- Joins the slanted leg of a lifting handle to the frame of a swimming water monitor.
- Datum: the midpoint between two M6 screws, 26 mm apart across the fish, on a flat seat at least 40 mm wide.
- The leg is a 12 mm stainless 316 rod at 45 degrees, welded on top. Its axis lands 16.5 mm forward of the datum on one handle and 23.5 mm on the other. Both use the same part.
- Behind, a neighbour rises 10 mm aft of the datum.
- Above, a plastic shell slopes down forward. At 34 mm forward its inside is about 6 mm over the seat at 12 mm from the centre line, and under 4 mm at 20 mm.
- Worst load: 700 N upward through this leg alone.
- Sea water and knocks; 10 a year.

One part has to take a weld at two different places and still clear a sloping shell. I cut it from 5 mm stainless 316 plate, the same steel as the rod, and powder coat it with the handle after welding.

It reaches 34 mm forward, because the farther leg's slanted footprint is 17 mm long and ends 32 mm out. It is 40 mm wide at the screws and narrows to 24 mm at the toe, where full-width corners would hit the shell. It ends 9 mm behind the screws, 1 mm short of the neighbour.

With 700 N acting 23.5 mm from the screws, the section through the two 6.6 mm holes sees 16,450 / 112 = 147 MPa, under the 205 MPa yield. Corners are rounded to 3 mm.

CAD program (CadQuery, mm):

```python
"""Handle foot."""

import cadquery as cq

SIDES = (-1, 1)
CLEAR = {3: 3.4, 4: 4.5, 5: 5.5, 6: 6.6}
FOOT_T = 5
FOOT_SPAN = (-34, 9)
FOOT_TOE = 24
RAIL_SCREW_Y = 13
STEM_W = 40

front, rear = FOOT_SPAN
foot = (
    cq.Workplane("XY")
    .polyline([
        (front, -FOOT_TOE / 2),
        (-rear, -STEM_W / 2),
        (rear, -STEM_W / 2),
        (rear, STEM_W / 2),
        (-rear, STEM_W / 2),
        (front, FOOT_TOE / 2),
    ])
    .close()
    .extrude(FOOT_T)
    .edges("|Z")
    .fillet(3)
    .faces(">Z")
    .workplane(origin=(0, 0, FOOT_T))
    .pushPoints([(0, s * RAIL_SCREW_Y) for s in SIDES])
    .hole(CLEAR[6])
)

result = foot
```
